This piece closes the output end of a 20 mm square stepper motor and carries its thrust bearing. Depths count from the stator's end face.

- Stator: honed bore 11.12. The rotor inside has only 0.06 of air, and starts 1.1 in from the end face. Four pegs, 1.01 across and 0.2 high, stand on the face at (8.7, 5.6) and its quarter turns.
- Bearing 4 x 9 x 4, depth 0 to 4; inner ring 5.4 outside.
- Winding end: up to 3.8 deep, inside an octagon 17.7 across flats and outside one of 12.5.
- Screws on a 15.4 square: two M2 on one diagonal end here, 4.2 deep; two on the other pass through.
- Mounting plate: 15 mm pilot seat, 2 deep.

Thrust on the bearing, toward the plate, is 47.5 N running and 86 N in a stall. The winding gets hot. 1,000 a year.

An air gap of 0.06 sets the priorities: bearing and stator must share one centre. A spigot of 11.10 enters the honed bore by 0.7, which stops 0.4 short of the rotor, with 0.02 play, and the 9 mm bearing seat is bored inside it. The wall between is 1.05.

Around that boss, an octagonal cavity 18 across flats and 4 deep clears the winding by 0.2 in depth and 0.15 at the sides. The cap is 5 thick, so the floor is 1 mm. In a stall the shear at the pilot's edge is 86 / (π x 15 x 1) = 1.8 MPa. The pilot, 14.97 x 1.5, thickens the floor under the bearing, and a 7 mm hole leaves a shoulder for the outer ring only.

Two corner holes are M2 threads, two are 2.2 clearance. Pits of 1.1 x 0.5 take the pegs and clock the stator.

6061-T6 conducts heat to the plate and does not draw flux from the rotor. Milled, inside first, then anodised with the bearing seat and the spigot masked: a film of 0.01 would close the seat by about 0.01 and take half of the spigot's play.

CAD program (CadQuery, mm):

```python
"""Front cap."""

import math

import cadquery as cq

EDGE = 0.3  # chamfer on the outer edges of the milled pieces
LEAD_IN = 0.3  # chamfer at the mouths of seats
CLEARANCE = {2: 2.2, 2.5: 2.7}
MOTOR_W, CORNER, CORNER_R = 20, 1.6, 1
FRONT_T = 5
TIE_SQUARE = 15.4
TIE_THREAD = 2
PILOT_D, PILOT_H, PILOT_PLAY = 15, 1.5, 0.03
CAVITY_FLATS = 18
CAVITY_R = 2
FRONT_CAVITY = 4
SPIGOT_PLAY, SPIGOT_H, SPIGOT_CHAMFER, CAP_HOLE_D = 0.02, 0.7, 0.2, 7
MOTOR_BEARING = (4, 9, 4, 1.6, 7)  # 684ZZ, rated 640 N running and 225 N standing
STATOR_PEG = (8.7, 5.6)
PEG_HOLE_D, PEG_HOLE = 1.1, 0.5  # the first sheet's pegs clock the front cap
POLES = 8
ROTOR_D = 11
AIR_GAP = 0.06
QUADRANTS = [(1, 1), (-1, 1), (-1, -1), (1, -1)]
TIE_SPOTS = [(a * TIE_SQUARE / 2, b * TIE_SQUARE / 2) for a, b in QUADRANTS]
TAPPED_TIE_SPOTS, PLAIN_TIE_SPOTS = TIE_SPOTS[0::2], TIE_SPOTS[1::2]
PEG_X, PEG_Y = STATOR_PEG
STATOR_PEGS = [(PEG_X, PEG_Y), (-PEG_Y, PEG_X), (-PEG_X, -PEG_Y), (PEG_Y, -PEG_X)]
STATOR_BORE_D = ROTOR_D + 2 * AIR_GAP
SPIGOT_D = STATOR_BORE_D - SPIGOT_PLAY
BEARING_SINK = MOTOR_BEARING[2]  # the bearing lies flush with the joint face


def octagon(flats, corner_r, depth):
    """An octagonal prism with rounded corners, from z = 0 down."""
    return (
        cq.Workplane("XY")
        .transformed(rotate=(0, 0, 180 / POLES))
        .polygon(POLES, flats / math.cos(math.pi / POLES))
        .extrude(-depth)
        .edges("|Z")
        .fillet(corner_r)
    )


# The joint face is z = 0 and the stator lies above it.
blank = (
    cq.Workplane("XY")
    .rect(MOTOR_W, MOTOR_W)
    .extrude(-FRONT_T)
    .edges("|Z")
    .chamfer(CORNER)
    .edges("|Z")
    .fillet(CORNER_R)
    .faces("<Z")
    .edges()
    .chamfer(EDGE)
    .cut(octagon(CAVITY_FLATS, CAVITY_R, FRONT_CAVITY))
)

# enters the stator's honed bore and keeps the air gap even
spigot = (
    cq.Workplane("XY", origin=(0, 0, -BEARING_SINK))
    .circle(SPIGOT_D / 2)
    .circle(MOTOR_BEARING[1] / 2)
    .extrude(BEARING_SINK + SPIGOT_H)
    .faces(">Z")
    .edges(cq.selectors.RadiusNthSelector(1))
    .chamfer(SPIGOT_CHAMFER)
    .faces(">Z")
    .edges(cq.selectors.RadiusNthSelector(0))
    .chamfer(LEAD_IN)
)

# NEMA 8 pilot
pilot = (
    cq.Workplane("XY", origin=(0, 0, -FRONT_T))
    .circle((PILOT_D - PILOT_PLAY) / 2)
    .extrude(-PILOT_H)
    .faces("<Z")
    .edges()
    .chamfer(EDGE)
)

joint_face = cq.Workplane("XY")
result = (
    blank.union(spigot)
    .union(pilot)
    .copyWorkplane(joint_face)
    .pushPoints([(0, 0)])
    .hole(CAP_HOLE_D)
    .copyWorkplane(joint_face)
    .pushPoints(TAPPED_TIE_SPOTS)
    .hole(TIE_THREAD)
    .copyWorkplane(joint_face)
    .pushPoints(PLAIN_TIE_SPOTS)
    .hole(CLEARANCE[TIE_THREAD])
    .copyWorkplane(joint_face)
    .pushPoints(STATOR_PEGS)
    .hole(PEG_HOLE_D, PEG_HOLE)
)
```
